This seal keeps rain and dust out of an outdoor electrical box when its door is shut.

- All distances in are from the door's outer edges, which measure 280 × 279 mm.
- Door: a flat inner face, bounded by skirts 1.2 mm thick.
- Box rim: a steel land facing the door, 3.25 mm from it when shut. It is flat from 12 to 17.6 mm in, then rounds away from the door on a 2.4 mm radius to 20 mm in. Its corners are mitred.
- The rim's outer boundary, 12 mm in, is a cut edge that must not bite into the seal when the door is shut.
- Hinges and latch together can hold the door against 280 N.
- The door is opened and shut for service throughout the box's life.
- IP65 from -25 to 55 °C.
- Quantity: 3,000 a year.

The push on the door limits the choice, and soft foam keeps it low. The bead is half-round, 10 mm wide and 5 mm high, so the 3.25 mm gap squeezes it by 1.75 mm, or 35%. It is 978 mm long and touches the land over about 7 mm. Polyurethane foam of 25 to 40 kPa should then push with 170 to 270 N, which is to be tested.

The crown runs 16 mm in, over the flat of the land. At the cut edge, 4 mm off the crown, the bead is √(5² - 4²) = 3 mm high. The gap is 3.25 mm, so the edge does not touch it.

At the corners the centreline turns on a 7 mm radius. This leaves 2 mm on the bead's inner side, so it does not fold over itself, and the crown still lands on the rim.

The bead is foamed as an endless ring in a grooved plate, with no joint to leak. A flat lid forms the face that is glued to the door.

The model, in OpenSCAD:

```openscad
// Gasket.

$fn = 96;

W = 280;
D = 279;
GASKET_T = 5;
GASKET_INSET = 16;
GASKET_R = 7;

// Half-round bead, flat side down, swept round a w x d rectangle with corners of radius r
module bead_ring(w, d, r, t) {
    corner_steps = $fn / 4;
    bead_steps = $fn / 2;
    n = bead_steps + 1;              // points in a section
    sections = 4 * (corner_steps + 1);
    centres = [
        [w / 2 - r, d / 2 - r],
        [-w / 2 + r, d / 2 - r],
        [-w / 2 + r, -d / 2 + r],
        [w / 2 - r, -d / 2 + r]
    ];

    points = [
        for (i = [0:3], j = [0:corner_steps], k = [0:bead_steps])
            let (
                turn = 90 * (i + j / corner_steps),
                a = 180 * k / bead_steps,
                reach = r + t * cos(a)
            )
            [
                centres[i][0] + reach * cos(turn),
                centres[i][1] + reach * sin(turn),
                t * sin(a)
            ]
    ];

    faces = [
        for (s = [0:sections - 1], k = [0:n - 1])
            let (
                next_s = (s + 1) % sections,
                next_k = (k + 1) % n
            )
            [s * n + k, s * n + next_k, next_s * n + next_k, next_s * n + k]
    ];

    polyhedron(points = points, faces = faces, convexity = 4);
}

// foamed in a mould, and glued on from a jig that the door's skirts locate; not foamed in place
module gasket() {
    bead_ring(W - 2 * GASKET_INSET, D - 2 * GASKET_INSET, GASKET_R, GASKET_T);
}

gasket();
```
